This shaft carries a toothed-belt pulley on the front of a small hollow-shaft servo motor. All distances are from the end face of the motor's rotor shaft.

- Rotor shaft: a spigot 14 mm across stands 2 mm proud of that face; four M2.5 screws come through it on a 21 mm circle and reach 5.5 mm beyond.
- Ball bearing 6900, 10 × 22 × 6 mm, from 7.5 to 13.5 mm. Its outer ring sits in a fixed plate, which leaves a space 28.5 mm across before the bearing.
- Pulley: 8 mm bore, from 15.5 to 30.8 mm, with two M3 set screws at 90°. It must slide for alignment with the belt.
- Belt: its middle lies at 26.2 mm; side pull about 60 N.
- Peak torque 0.53 N m in both directions, 3600 rpm.

Yearly need: 100.

C45 bar, turned, with one flat milled and the surface blackened, gives a shaft that carries the bearing and bears the set screws.

The flange is 27 mm across and 6.5 mm thick, so the M2.5 screws find thread for their full 5.5 mm. A 14 mm recess, 2.5 mm deep, takes the rotor's spigot and centres the two shafts.

A 13 mm shoulder, 1 mm high, touches only the bearing's inner ring and holds the flange clear of the outer one. The journal is 10.01 mm for a light press. Beyond it the seat drops to 7.98 mm, so the pulley slides to the belt's line before it is fixed. A flat about 0.5 mm deep gives one set screw a positive hold against reversing torque.

The weakest place is the step to 8 mm, 10.7 mm from the belt's middle. There 60 × 10.7 = 640 N mm over a section modulus of 50 mm³ gives 13 MPa in bending. The peak torque adds 530 N mm over 100 mm³, or 5.3 MPa in shear. Together that is √(13² + 3 × 5.3²) = 16 MPa, which is little for C45.

The part in build123d (millimetres):

```python
"""Small pulley shaft. The rotor shaft's end face lies at z = -3.5, and the pulley's end looks up."""

import math
from collections import namedtuple
from functools import cache
from build123d import *

class Sizes:
    """A list of named sizes."""

    def __init__(self, **given):
        vars(self).update(given)


LEAD_IN = 0.5  # chamfer on bores and spigots
FIT = 0.04  # clearance of a spigot in its bore
JOURNAL_GRIP = 0.01
PITCH = {2: 0.4, 2.5: 0.45, 3: 0.5, 4: 0.7, 5: 0.8, 6: 1, 8: 1.25}
CLEAR = {2: 2.4, 2.5: 2.9, 3: 3.4, 4: 4.5, 5: 5.5, 6: 6.6, 8: 9}
SUNK_HEAD = 2.24  # ISO 10642: head across, in thread diameters
SUNK_BELOW = 0.3  # a countersunk head lies this far under a round wall


def motor_sizes(**given):
    m = Sizes(flange_thick=4, air_gap=0.6, encoder_high=6, collar=2, recess=1, **given)  # the housing's collar centres the brake, the brake's recess the encoder
    m.barrel, m.input_face = m.stator + 4, -m.pilot - 0.5
    m.stack_top = -m.pilot - 1 - m.winding
    m.stack_end = m.stack_top - m.stack
    m.rotor_top, m.rotor_end = m.stack_top + 2, m.stack_end - 2
    m.wall_top = m.stack_end - m.winding - 1
    m.bearing_top = m.wall_top - 0.8
    m.back = m.wall_top - 1 - m.bearing[2]
    m.brake_end = m.back - m.brake_high
    m.encoder_seat = m.brake_end + m.recess
    m.tail, m.shaft_end = m.bearing[0] - 0.5, m.encoder_seat - 4.5
    m.lead_radius, m.encoder_end = (m.brake - m.lead) / 2 - 2, m.encoder_seat - m.encoder_high
    return m


SMALL = motor_sizes(name="Small", stator=50, stack=8, winding=4, gap_d=35, rim=1.6, rotor_bore=26, pilot=3, flange=66, pcd=60, holes=8, notch=45,
                    input_d=27, input_bore=14, input_pcd=21, screw=2.5, rotor_screw=20, bore=11, flats=13.4, bearing=(15, 24, 5), bearing_name="6802",
                    brake=48, brake_high=10, brake_pcd=42, brake_screw=12, encoder=34, lead=3, well=62, plate=(73, 62), plate_screws=(32.5, 20), eccentric=(-22, -31.5),
                    front_bearing=(30, 37, 4), torque=0.25, brake_torque=0.3, grams=(39.6, 43, 32.5, 85, 12))
MOTOR_PLATE = Sizes(thick=7, corner=5, play=0.1, boss=30, bearing=(10, 22, 6), bearing_foot=4, top=11.5, slide=1, pulley_foot=12, pulley_bore=8, flat=0.5)
HTD_3M = Sizes(name="HTD 3M", pitch=3, width=6, back=0.8, land=0.38, tooth=((0.35, 1.15), (0.65, 0.94), (0.88, 0.55), (1.1, 0)), groove=(1.28, 2, 1.84, 0.88),
               face=7.3, teeth=20, flange=22, flange_thick=1, hub=15, hub_length=6, gear_pulley_high=8)
UP = (Align.CENTER, Align.CENTER, Align.MIN)
Holes = namedtuple("Holes", "kind d depth places")


def pilot_depth(holes):
    return holes.depth + 4 * PITCH[holes.d]


def drill(*sets):
    """Cuts these holes in the piece that is being built."""
    for h in sets:
        r = h.d / 2
        if h.kind == "tap":
            core = r - PITCH[h.d] / 2
            outline = [(r, 0), (r, -h.depth), (core, -h.depth), (core, -pilot_depth(h)), (0, -pilot_depth(h))]
        elif h.kind == "sink":
            mouth, r = SUNK_HEAD * r + SUNK_BELOW, CLEAR[h.d] / 2
            outline = [(mouth, 0), (r, r - mouth), (r, -h.depth), (0, -h.depth)]
        elif h.kind == "seat":
            outline = [(r + LEAD_IN, 0), (r, -LEAD_IN), (r, -h.depth), (0, -h.depth)]
        else:
            outline = [(r, 0), (r, -h.depth), (0, -h.depth)]
        cutter = Solid.revolve(Face(Wire.make_polygon([(x, 0, z) for x, z in [(0, 0), *outline]])), 360, Axis.Z)
        add([place * cutter for place in h.places], mode=Mode.SUBTRACT)


def level(z, up=1):
    """A face at that height which looks up or down."""
    return Pos(0, 0, z) * Rot(0, 0 if up > 0 else 180, 0)


def polar(radius, angle):
    return radius * math.cos(math.radians(angle)), radius * math.sin(math.radians(angle))


def circle_of(face, pcd, count, first=0):
    return [face * Pos(*polar(pcd / 2, first + 360 * k / count)) for k in range(count)]


def chamfered(points):
    """A turned outline (r, z); a third number breaks that corner."""
    out = []
    for k, (r, z, *size) in enumerate(points):
        for other in (points[k - 1], points[(k + 1) % len(points)]) if size else ():
            run = math.dist((r, z), other[:2])
            out.append((r + (other[0] - r) * size[0] / run, z + (other[1] - z) * size[0] / run))
        out += [] if size else [(r, z)]
    return out


def turned(outline, *holes):
    with BuildPart() as piece:
        with BuildSketch(Plane.XZ):
            Polygon(*chamfered(outline), align=None)
        revolve(axis=Axis.Z)
        drill(*holes)
    return piece.part


def pulley_length(b):
    return b.hub_length + 2 * b.flange_thick + b.face


def pulley_shaft_outline(m, b):
    p = MOTOR_PLATE
    journal, seat, face, end = (p.bearing[0] + JOURNAL_GRIP) / 2, (p.pulley_bore - FIT / 2) / 2, p.bearing_foot - 1, p.pulley_foot + pulley_length(b)
    return [(0, m.input_face + 2.5), (m.input_bore / 2, m.input_face + 2.5), (m.input_bore / 2, m.input_face, 0.3), (m.input_d / 2, m.input_face, 0.3), (m.input_d / 2, face, 0.3),
            (journal + 1.5, face), (journal + 1.5, p.bearing_foot), (journal, p.bearing_foot), (journal, p.pulley_foot, 0.3), (seat, p.pulley_foot), (seat, end, LEAD_IN), (0, end)]


def pulley_shaft_holes(m):
    return [Holes("tap through", m.screw, MOTOR_PLATE.bearing_foot - 1 - m.input_face, circle_of(level(m.input_face, -1), m.input_pcd, 4))]


def pulley_shaft(m, b):
    p = MOTOR_PLATE
    with BuildPart() as shaft:
        add(turned(pulley_shaft_outline(m, b), *pulley_shaft_holes(m)))
        with Locations((p.pulley_bore / 2 - p.flat + 2, 0, p.pulley_foot + 0.5)):
            Box(4, p.pulley_bore, pulley_length(b), align=UP, mode=Mode.SUBTRACT)  # flat for the set screw
    return shaft.part


@cache
def make_small_pulley_shaft():
    return pulley_shaft(SMALL, HTD_3M)


result = make_small_pulley_shaft()
```
